Design the white outer skin of a reception robot's upper arm. Visitors, children among them, may have a finger in front of the elbow when it bends, and nothing there may crush it.

Heights are from the elbow axis. Two hard liner halves will be glued inside, from 70 to 122 mm; outside they measure 74 × 72 mm at 85 mm and are 74 mm round at the top. The shoulder cover begins at 123 mm. On both sides of the elbow sits a disc of 56 mm, centred on the axis. The forearm bends forward by 100 degrees.

The skin slides over the arm from the top. It should show no joint and stand wiping with cleaner. We need 60 a year, and a simple mould is acceptable.

A hard edge near the elbow would act as a blade, so the skin itself has to give way. I make it a one-piece sleeve of white EPDM, 50 Shore A, with a 2 mm wall. The liners hold its upper part in shape. Below 70 mm nothing stiffens it, and at the front about 42 mm of free rubber folds away from a finger.

The lower edge slants by 10 degrees: some 28 mm above the axis in front and 16 mm at the back. That gives the forearm room where it comes up and covers more where it doesn't. Two round cut-outs of 57 mm leave 0.5 mm round the elbow discs.

The sleeve is 78 mm across at the top and narrows towards the elbow. It is pressed in a polished mould that parts at the wide end, so the core draws out there and no parting line crosses the visible side. The core also shuts off the elbow's openings.

CAD program (CadQuery, mm):

```python
"""Upper arm sleeve. Soft rubber, whose free edge folds away from a finger in the elbow's crease."""

import math
import cadquery as cq

SCREEN_Z = -93
SLEEVE = [(14, 36, -32, 32, 2.4, 2.4, 0, 0), (30, 38, -34, 34, 2.4, 2.4, 0, 0), (45, 39, -36, 36, 2.3, 2.3, 0, 0), (85, 39, -38, 38, 2.15, 2.15, 0, 0), (122, 39, -39, 39, 2, 2, 0, 0)]  # from the elbow axis up
DISC_R = 28


def polar(r, angle):
    return r * math.cos(math.radians(angle)), r * math.sin(math.radians(angle))


def running(steps):
    """The running total of the steps, from 0."""
    ends = [0]
    for step in steps:
        ends.append(ends[-1] + step)
    return ends


def step_at(ends, s):
    """The index of the step that s falls in."""
    return min(sum(end <= s for end in ends), len(ends) - 1) - 1


def between(rows, count):
    """Rows at even steps, on curves that pass through the given ones and never overshoot them."""
    steps = [math.hypot(b[0] - a[0], max(abs(b[i] - a[i]) for i in (1, 2, 3))) ** 0.6 for a, b in zip(rows, rows[1:])]
    rates = [[(v - u) / h for u, v in zip(a, b)] for a, b, h in zip(rows, rows[1:], steps)]
    slopes = [rates[0], *([2 * p * q / (p + q) if p * q > 0 else 0 for p, q in zip(a, b)] for a, b in zip(rates, rates[1:])), rates[-1]]
    ends, out = running(steps), []
    for i in range(count):
        s = ends[-1] * i / (count - 1)
        k = step_at(ends, s)
        t, h = (s - ends[k]) / steps[k], steps[k]
        out.append([(1 + 2 * t) * (1 - t) ** 2 * a + t * (1 - t) ** 2 * h * p + t * t * (3 - 2 * t) * b + t * t * (t - 1) * h * q for a, b, p, q in zip(rows[k], rows[k + 1], slopes[k], slopes[k + 1])])
    return out


def outline(row, count):
    """Points round one section, closer together in its corners."""
    place, half, low, high, n_low, n_high, mid, lean = row
    right = []
    for rise, n in ((low - mid, n_low), (high - mid, n_high)):
        turns = [math.pi / 2 * k / 200 for k in range(201)]
        fine = [(half * math.cos(t) / r, rise * math.sin(t) / r) for t in turns for r in [(abs(math.cos(t)) ** n + math.sin(t) ** n) ** (1 / n)]]
        ways = [math.atan2(abs(b[1] - a[1]), abs(b[0] - a[0])) for a, b in zip(fine, fine[1:])]
        run = running(math.dist(a, b) + 0.2 * half * abs(u - v) for a, b, u, v in zip(fine, fine[1:], ways, ways[1:] + [0]))
        spots = [(step_at(run, s), s) for s in (run[-1] * k / count for k in range(count + 1))]
        quarter = [[a + (b - a) * (s - run[i]) / (run[i + 1] - run[i]) for a, b in zip(fine[i], fine[i + 1])] for i, s in spots]
        right = right + quarter[1:] if right else quarter[::-1]
    ring = right + [(-u, v) for u, v in right[-2:0:-1]]
    return [cq.Vector(u, mid + v, place + lean * (SCREEN_Z - mid - v)) for u, v in ring]


def skin(rows, wall=0, points=8, count=14):
    """A smooth solid through rows. With wall it is the room inside, which runs 1 past both ends."""
    rows = between(rows, count)
    net = [outline(row, points) for row in rows]
    if wall:
        inner = []
        for k, ring in enumerate(net):
            before, after, moved = net[max(k - 1, 0)], net[min(k + 1, count - 1)], []
            for i, p in enumerate(ring):
                along = after[i] - before[i]
                normal = (ring[(i + 1) % len(ring)] - ring[i - 1]).cross(along).normalized()
                q = p - normal * wall
                if k in (0, count - 1):
                    square, way = cq.Vector(0, rows[k][7], 1).normalized(), 1 if k else -1
                    q = q + along * ((way - (q - p).dot(square)) / along.dot(square))
                moved.append(q)
            inner.append(moved)
        net = inner
    wires = [
        cq.Wire.assembleEdges([cq.Edge.makeSpline(ring, periodic=True, parameters=list(range(len(ring) + 1)))])
        for ring in net
    ]
    return cq.Workplane(obj=cq.Solid.makeLoft(wires))


def sleeve_body(wall=0):
    return skin(SLEEVE, wall, 6, 10)


SLEEVE_EDGE = 22
SLEEVE_SLANT = 10
SLEEVE_WALL = 2


def sleeve_outside():
    slant = cq.Plane(origin=(0, 0, SLEEVE_EDGE), xDir=(1, 0, 0), normal=(0, *polar(1, 90 - SLEEVE_SLANT)))
    below = cq.Workplane(slant).rect(200, 200).extrude(-40)  # higher in front, so that the elbow bends fully
    disc = cq.Workplane("YZ").circle(DISC_R + 0.5).extrude(50, both=True)
    return sleeve_body().cut(below).cut(disc)


result = sleeve_outside().cut(sleeve_body(SLEEVE_WALL))
```
